As a scissor lift rises, two steel rollers travel along the underside of its deck. Each needs a track to run under; that is this part.

Rollers are 43 mm in diameter and 16 wide, with 0.5 mm edge chamfers. Datum: the roller's top, and the middle of the deck's rear cross tube. Contact moves from 31 to 273 mm behind that tube.

Above the datum height lie:
- the deck sheet's underside, at 38;
- the 35 mm square cross tube, whose rear face is 17.5 behind the datum;
- a rear tube, 30 wide and 20 high, centred 282 back, its underside at 18.

Each roller presses up with at most 1.1 kN, with the deck raised and loaded at the rear. When the deck is down, a base rail lies 49 below the datum, and fingers must not be caught there. Dust settles everywhere. 80 a year.

A plate on edge suits a narrow moving load: the roller runs on its lower edge, and its depth does the bending work. I use 15.88 mm S355, laser-cut, so the edge covers the roller's whole 15 mm flat.

The plate is 279.5 long and fills the 38 mm up to the deck sheet. It butts against the cross tube, and its rear end steps down to 18 to pass beneath the rear tube. That gives welds at both ends and carries the edge 23 beyond the last contact.

With the roller at mid-span, 1,100 x 265 / 4 = 73 N m on 3,820 mm³ is 19 MPa. Contact pressure is about 350 MPa; S355 starts to yield under a line contact near 590.

The lower edge is straight and stays at roller height throughout, so the full 49 mm above the rail remains. It is masked from the powder coat, which the rollers would peel.

CAD program (CadQuery, mm):

```python
"""Deck runway. An upper glide roller runs under it; it hangs no lower than that, so it can't close on the rail"""

import cadquery as cq

T_DECK = 2.28
T_SPROCKET = 15.88
DECK_PIVOT_Z = 463
GLIDE_D = 43
DECK_TUBE, REAR_TUBE = (35, 35, 2), (30, 20, 2)  # the arms' ends swing under the rear one
RUNWAY_Z = DECK_PIVOT_Z + GLIDE_D / 2
DECK_LOW = RUNWAY_Z + 3
DECK_TOP = DECK_LOW + DECK_TUBE[1] + T_DECK
SOCKET_YS = (275, 755)
POST_Y = 1037
REAR_TUBE_LOW = DECK_TOP - T_DECK - REAR_TUBE[1]


def rear_bay(z):
    """Upper edge of a plate that fits between the deck's last two cross tubes, from the rear; about the front tube's middle, at the height z."""
    front, rear, w, top, step = DECK_TUBE[0] / 2, POST_Y - SOCKET_YS[1], REAR_TUBE[0] / 2, DECK_TOP - T_DECK - z, REAR_TUBE_LOW - z
    return [(rear + w, step), (rear - w, step), (rear - w, top), (front, top)]


edge = rear_bay(RUNWAY_Z)
runway = (
    cq.Workplane("XY")
    .polyline([*edge, (edge[-1][0], 0), (edge[0][0], 0)])
    .close()
    .extrude(T_SPROCKET)
)

result = runway
```
